The sides of our stove's firebox are too hot to face a timber wall bare. Design a screen for them that room air can cool from behind.

Datum: the firebox's side face, its front face and its lower edge. The top plate's underside is 406 up, and the plate overhangs the side by 20.5. Two hooks stand on the side, 31 behind the front and 4.8 thick; they reach 6 out and 20 below their steps. Their steps are at heights 82.9 and 362.9; each has a gap of 1.8 for sheet and a nose 7 high to lift over. The firebox is 394 deep. At the rear there is a heat shield whose back face is 443 behind the front, and whose sides are 14 inboard of the firebox's. It has screw holes for 4.8 tapping screws, 26 inboard of the side face, at heights 14.5, 198.5 and 382.5.

The screen carries only itself. It is in full view, and is taken off for cleaning. 4,000 a year, for left and right sides.

Sheet is enough where nothing bears on it: DC01, 1.21 thick, which also drops into the hooks' 1.8 gap. The face stands 15.5 out, under the top's overhang, and leaves 14.3 of air behind it. Two rows of 13 slots, one low and one high, let room air in and out, with about 4,100 mm² in each row.

The height is 397. That leaves 9 under the top plate, and the panel must rise 7 to clear the hook noses.

In front the sheet folds back to the firebox's side, where two slots take the hooks. Behind, it steps in and wraps round the shield to three 5.5 screw holes. Flanges 14 deep stiffen the upper and lower edges.

Everything is symmetric about mid-height, so one panel turned over serves the other side. Turret punching suits 28 equal slots: one 51 x 6.35 tool makes the vents and the hook slots alike.

The part in CadQuery (millimetres):

```python
"""Side panel. Symmetric about its mid height, so that it serves both sides. Its outer face is x = 0, the firebox's front is y = 0,
and z = 0 is the panel's mid height, 198.5 above the firebox's lower edge."""

import math
import cadquery as cq

SKIN = 1.21
BODY_W = 610
SHIELD_Y = 443
PANEL_X, PANEL_H, PANEL_FRONT, PANEL_BEND, PANEL_BACK, PANEL_STEP_X, PANEL_END_X, PANEL_FLANGE = 320.5, 397, 18, 37, 400, 298, 270, 14
VENTS, VENT_PITCH, VENT_Y, VENT_W, VENT_L, VENT_ROWS = 13, 24.3, 214, 6.35, 51, 310
PANEL_SCREW_X, PANEL_SCREW_PITCH, PANEL_SCREW_CLEAR = 279, 184, 5.5
PANEL_RETURN = 37
HOOK_Y = 31
HOOK_PITCH = 280
PANEL_SCREW_ZS = [k * PANEL_SCREW_PITCH for k in (-1, 0, 1)]


def beside(points, distance):
    """A polyline moved to its left."""
    points = [cq.Vector(*p) for p in points]
    lefts = [cq.Vector(0, 0, 1).cross((b - a).normalized()) for a, b in zip(points, points[1:])]
    return [
        (p + (m + n) * (distance / (1 + m.dot(n)))).toTuple()
        for p, m, n in zip(points, lefts[:1] + lefts, lefts + lefts[-1:])
    ]


def round_bends(body, points, r):
    """Round the upright edges that pass through the points."""
    edges = [body.edges(cq.selectors.NearestToPointSelector(p)).val() for p in points]
    return body.newObject(edges).fillet(r)


wall, step, half, end = BODY_W / 2 - PANEL_X, PANEL_STEP_X - PANEL_X, PANEL_H / 2 - 2 * SKIN, SHIELD_Y + SKIN
face = [(wall, PANEL_RETURN), (wall, PANEL_FRONT), (0, PANEL_BEND), (0, PANEL_BACK), (step, PANEL_BACK), (step, end), (PANEL_END_X - PANEL_X, end)]
inner = beside(face, SKIN)

# The bent sheet; the inside radius is one thickness. The bend at the step turns the other way.
sheet = cq.Workplane("XY").polyline(face + inner[::-1]).close().extrude(half, both=True)
sheet = round_bends(sheet, inner[1:4] + [face[4], inner[5]], SKIN)
sheet = round_bends(sheet, face[1:4] + [inner[4], face[5]], 2 * SKIN)

# A square flange along the top and the bottom edge
diagonal = math.sqrt(0.5)
flange = (
    cq.Workplane("XZ", origin=(0, PANEL_BACK - 6, 0))
    .moveTo(0, half)
    .threePointArc((2 * SKIN * (diagonal - 1), half + 2 * SKIN * diagonal), (-2 * SKIN, half + 2 * SKIN))
    .lineTo(-PANEL_FLANGE, half + 2 * SKIN)
    .lineTo(-PANEL_FLANGE, half + SKIN)
    .lineTo(-2 * SKIN, half + SKIN)
    .threePointArc((SKIN * (diagonal - 2), half + SKIN * diagonal), (-SKIN, half))
    .close()
    .extrude(PANEL_BACK - 6 - (PANEL_BEND + 4))
)

vents = (
    cq.Workplane("YZ", origin=(0, VENT_Y, 0))
    .rarray(VENT_PITCH, VENT_ROWS, VENTS, 2)
    .slot2D(VENT_L, VENT_W, 90)
    .extrude(-SKIN)
)
hooks = (
    cq.Workplane("YZ", origin=(wall, HOOK_Y, 0))
    .pushPoints([(0, -HOOK_PITCH / 2), (0, HOOK_PITCH / 2)])
    .slot2D(VENT_L, VENT_W, 90)
    .extrude(SKIN)
)
screws = (
    cq.Workplane("XZ", origin=(0, SHIELD_Y, 0))
    .pushPoints([(PANEL_SCREW_X - PANEL_X, z) for z in PANEL_SCREW_ZS])
    .circle(PANEL_SCREW_CLEAR / 2)
    .extrude(-SKIN)
)

result = sheet.union(flange).union(flange.mirror("XY")).cut(vents).cut(hooks).cut(screws)
```
